A drone's flight controller must be kept from the shaking of its rotors, which turn at 30 to 57 times a second. Design the deck that carries it. From the deck's centre, the controller covers 94 × 44 mm and has M3 threads at (±38, ±15). Two radios, 32 × 26 mm, are centred at (0, ±44), with M3 threads 9 mm to either side. All three are screwed on from below and weigh 118 g together. The deck stands on four hollow rubber balls at (±56, ±32), each with an 8 mm neck and a stiffness of 0.6 N/mm. It is under a rain cover, and 40 are built a year.

The balls are given, so the mass on them sets how the deck swings. With screws, deck and devices come to about 0.18 kg. On 4 × 600 N/m that swings at √(2,400 / 0.18) / 2π = 18 Hz, well under the rotors' 30.

The deck should be flat and stiff for its weight. I cut it by laser from 1.52 mm 6061-T6, which weighs about 50 g and needs no tool.

It measures 134 × 118 mm, enough to hold both radios beside the controller. Corners of 28 mm radius still leave 7 mm of metal outside the balls' holes. These are 8 mm, so the necks snap in, and the eight screw holes are 3.4 mm. A slot of 60 × 26 mm under the controller and four 22 mm holes take out about 12 g.

CAD program (build123d, mm):

```python
"""Avionics deck."""

from build123d import *

CLEAR = {3: 3.4, 4: 4.5, 5: 5.5}  # clearance holes by thread
THIN = 1.52
DAMPER_SPOTS = [(x, y) for x in (-56, 56) for y in (-32, 32)]
DECK = (134, 118, THIN)
DAMPER_NECK = 8
PILOT_SCREWS = [(x, y) for x in (-38, 38) for y in (-15, 15)]
RADIO_AT = [(0, -44), (0, 44)]
RADIO_SCREW_X = 9
RADIO_SCREWS = [(x + dx, y) for x, y in RADIO_AT for dx in (-RADIO_SCREW_X, RADIO_SCREW_X)]

with BuildPart() as deck:
    with BuildSketch():
        RectangleRounded(*DECK[:2], 28)
        for d, spots in ((DAMPER_NECK, DAMPER_SPOTS), (CLEAR[3], [*PILOT_SCREWS, *RADIO_SCREWS])):
            with Locations(*spots):
                Circle(d / 2, mode=Mode.SUBTRACT)
        SlotOverall(60, 26, mode=Mode.SUBTRACT)
        with GridLocations(64, 78, 2, 2):
            Circle(11, mode=Mode.SUBTRACT)
    extrude(amount=DECK[2])

result = deck.part
```
